People switch a breaker box with this, sometimes in gloves and with up to 4.5 N·m. Datum: the shaft axis at the fixed plate's top face, z outward, angles anticlockwise from the right. It sits on a shaft with flats 6.6 apart, parallel to the 0°–180° line at OFF, and 11.7 across the round, ending at z = 10.5, held by a 2.9 x 9.5 screw from the front; its underside runs just above a thrust ring at z = 0.3 and must cover the O-ring in a 15.3 bore down to z = -1. A collar of inside radius 28.8 and outside radius 31.4, 12.3 high, surrounds it, with padlock windows from z = 1.9 to 10.5 at 30°, 150° and 270°, usable at OFF only. A blind arc, 6 wide, 2.4 deep at radius 19.5, with end centres at -18° and -112°, limits the 90° clockwise turn. Marks at radius 20.6 show OFF (180°) and ON (90°). Make 20,000 a year for wet rooms.

The hand's full torque enters this piece, so it is moulded in PA6-GF30 as a dish with a raised grip across it, cored from below.

A 5.6 lug under the floor runs in the arc. At 4.5 N·m it carries 4.5/0.0195 = 231 N, about 18 MPa in bending at its root. The socket's flats are 6.8 apart, 0.1 free on each side. A 15.0 spigot reaches z = -1 and closes the seal's seat.

The dish wall runs inside the collar with at least 0.4 of clearance. Three 9 mm notches in it meet the windows at OFF; at ON they are 30° away, behind solid collar. A ring 2 thick runs on above the notches and over the collar, so a pull on a padlock bears on unbroken material. The notches are open below, which lets the mould pull straight.

A window opposite the grip's tail shows the plate's mark. The screw head sits 3 mm deep in the grip.

The model, in build123d:

```python
"""Handle, drawn at OFF. Here z = 0 is its underside, 0.4 above the plate's top face."""

from math import radians, tan
from build123d import *

DEPTH = 109
OVER_HANDLE = 129
SHELL_DRAFT, DRAFT, RIB_DRAFT = 1.5, 1, 0.6
PLATE_H = 4
COLLAR_BORE_R = 28.8
COLLAR_TOP = 16.3
LOCK_ANGLES, LOCK_W, LOCK_H, LOCK_Z = (30, 150, 270), 10, 8.6, 10.2  # for shackles of 4 to 8
BORE = 15.3
STOP_R = 19.5
STOP_D = 5.6
STOP_DEPTH = 2.4
STOP_ANGLE = -20
LIFT, PLAY = 0.4, 0.3  # gap over the plate, and running clearance
HANDLE_Z = DEPTH + PLATE_H + LIFT
DISH_R, DISH_FLOOR, RING_R, RING_TOP = 26, 1.6, 31.2, 14.4
RING_Z = COLLAR_TOP + 0.5 - PLATE_H - LIFT
GRIP_TOP, CROWN_R = OVER_HANDLE - HANDLE_Z, 170
HEAD_Z = GRIP_TOP - 3
MARK_R, MARK_DEPTH, MARK_FLANK = 20.6, 0.5, 30
SHAFT_D, FLATS, KEY_PLAY, KEY_TOP = 12, 6.6, 0.2, OVER_HANDLE - 5.5
SEAL_ROOM = 2.5
SPIGOT_L = 1.4
SHOULDER_Z = HANDLE_Z - SPIGOT_L - SEAL_ROOM
CLEAR = 3.2


def lean(height, angle=SHELL_DRAFT):
    return height * tan(radians(angle))


def level(z, x=0, y=0):
    return Plane(origin=(x, y, z), x_dir=(1, 0, 0))


def pin(d, tip, root, draft=RIB_DRAFT):
    """A boss or cored hole, d across at its tip and widening toward its root."""
    length = abs(root - tip)
    return Solid.make_cone(d / 2, d / 2 + lean(length, draft), length, Plane((0, 0, tip), z_dir=(0, 0, root - tip)))


def blade(w, h, tip, root, r=0, draft=RIB_DRAFT):
    """A rib or cored pocket, w x h at its tip and widening toward its root."""
    grow = lean(abs(root - tip), draft)
    with BuildPart() as p:
        for z, g in ((tip, 0), (root, grow)):
            with BuildSketch(level(z)):
                if r:
                    RectangleRounded(w + 2 * g, h + 2 * g, r + g)
                else:
                    Rectangle(w + 2 * g, h + 2 * g)
        loft(ruled=True)
    return p.part


def lock_notches():
    """The ways of three padlock shackles through the handle, which face the collar's windows only at OFF. The handle's ring takes a pull on a lock."""
    notch = Pos(X=DISH_R + 1) * blade(4.6, LOCK_W - 1, LOCK_Z + LOCK_H / 2 - PLATE_H - LIFT, -1, draft=3)
    return [Rot(Z=angle) * notch for angle in LOCK_ANGLES]


def grip_outline(inset):
    """Round nose, bowed flanks, and a tail that ends in the ring."""
    nose, waist, tail = (-10.5, 4.2 - inset), (9, 6.2 - inset), (DISH_R + 1.2, 4.4 - inset)
    with BuildSketch() as s:
        with BuildLine():
            flank = ThreePointArc(tail, waist, nose)
            mirror(flank, Plane.XZ)
            TangentArc(nose, (nose[0], -nose[1]), tangent=flank % 1)
            Line(tail, (tail[0], -tail[1]))
        make_face()
    return s.sketch


def arrow():
    with BuildSketch() as s:
        with BuildLine(mode=Mode.PRIVATE) as shaft:
            CenterArc((0, 0), MARK_R, 121, 36)
        SlotArc(shaft.line.edge(), 1.6)
        with PolarLocations(MARK_R, 1, 123):
            Polygon((2, 0), (-2, 0), (-0.6, -4), align=None)
    return s.sketch


def key(play=0):
    """The driver's shaft, round under the seal and with two flats above it; z counts from the handle's underside."""
    top = KEY_TOP - HANDLE_Z
    with BuildPart() as p:
        add(pin(SHAFT_D - 0.3 + play, top, SHOULDER_Z - HANDLE_Z))
        with BuildSketch(Plane.YZ):
            y = (FLATS + play) / 2
            Polygon((y + lean(top, RIB_DRAFT), 2 * play), (SHAFT_D, 2 * play), (SHAFT_D, top), (y, top), align=None)
            mirror(about=Plane.YZ)
        extrude(amount=SHAFT_D, both=True, mode=Mode.SUBTRACT)
    return p.part


wall_r = COLLAR_BORE_R - 0.6
with BuildPart() as grip:
    for z, inset in ((1, 0), (GRIP_TOP + 1, 1.2)):
        with BuildSketch(level(z)):
            add(grip_outline(inset))
    loft(ruled=True)
    with BuildSketch(Plane.XZ), Locations((5, GRIP_TOP - CROWN_R)):  # crown
        Circle(CROWN_R)
    extrude(amount=DISH_R, both=True, mode=Mode.INTERSECT)
    fillet([e for e in grip.faces().sort_by(Axis.Z)[-1].edges() if e.center().X < DISH_R], 0.8)
with BuildPart() as p:
    with BuildSketch(Plane.XZ) as dish:
        Polygon((0, 0), (wall_r, 0), (wall_r + 0.2, RING_Z), (RING_R, RING_Z), (RING_R - 0.1, RING_TOP),
                (DISH_R + 0.3, RING_TOP), (DISH_R - 0.2, DISH_FLOOR), (8.3, DISH_FLOOR), (7.8, DISH_FLOOR + 1),
                (0, DISH_FLOOR + 1), align=None)
        fillet(dish.vertices().group_by(Axis.Y)[-1], 1.4)
        fillet(dish.vertices().sort_by_distance((DISH_R, DISH_FLOOR))[0], 1)
    revolve()
    add(grip.part)
    add(lock_notches(), mode=Mode.SUBTRACT)
    with BuildSketch(), Locations((-MARK_R, 0)):  # position window
        Circle(5.2)
        Rectangle(7.2, 11, mode=Mode.INTERSECT)
    extrude(amount=DISH_FLOOR, mode=Mode.SUBTRACT)
    with BuildSketch(level(DISH_FLOOR)):  # the ways to ON and OFF
        add(arrow())
        mirror(about=Plane.XZ)
        with Locations((0, MARK_R - 2)):
            Rectangle(1.6, 5)
        with Locations((0, 2 - MARK_R)):
            Circle(2.4)
            Circle(1.3, mode=Mode.SUBTRACT)
    extrude(amount=-MARK_DEPTH, taper=MARK_FLANK, mode=Mode.SUBTRACT)
    add(pin(6, HEAD_Z, GRIP_TOP + 1, DRAFT), mode=Mode.SUBTRACT)
    with BuildSketch(level(GRIP_TOP)), Locations((-8, 0)):  # pointer line
        SlotOverall(6, 1)
    extrude(amount=-1.1, mode=Mode.SUBTRACT)

    # Spigot, keyed socket, stop lug and the cored grip
    add(pin(BORE - PLAY, -SPIGOT_L, 0))
    add(key(KEY_PLAY), mode=Mode.SUBTRACT)
    add(pin(CLEAR, KEY_TOP - HANDLE_Z, HEAD_Z), mode=Mode.SUBTRACT)
    with PolarLocations(STOP_R, 1, STOP_ANGLE):
        add(pin(STOP_D, 0.5 - LIFT - STOP_DEPTH, 0))
    for x, length, width in ((12, 7, 6), (21, 7.5, 4.6), (-9.8, 3, 3)):
        with Locations((x, 0)):
            add(blade(length, width, HEAD_Z, 0, r=1, draft=2), mode=Mode.SUBTRACT)

result = p.part
```
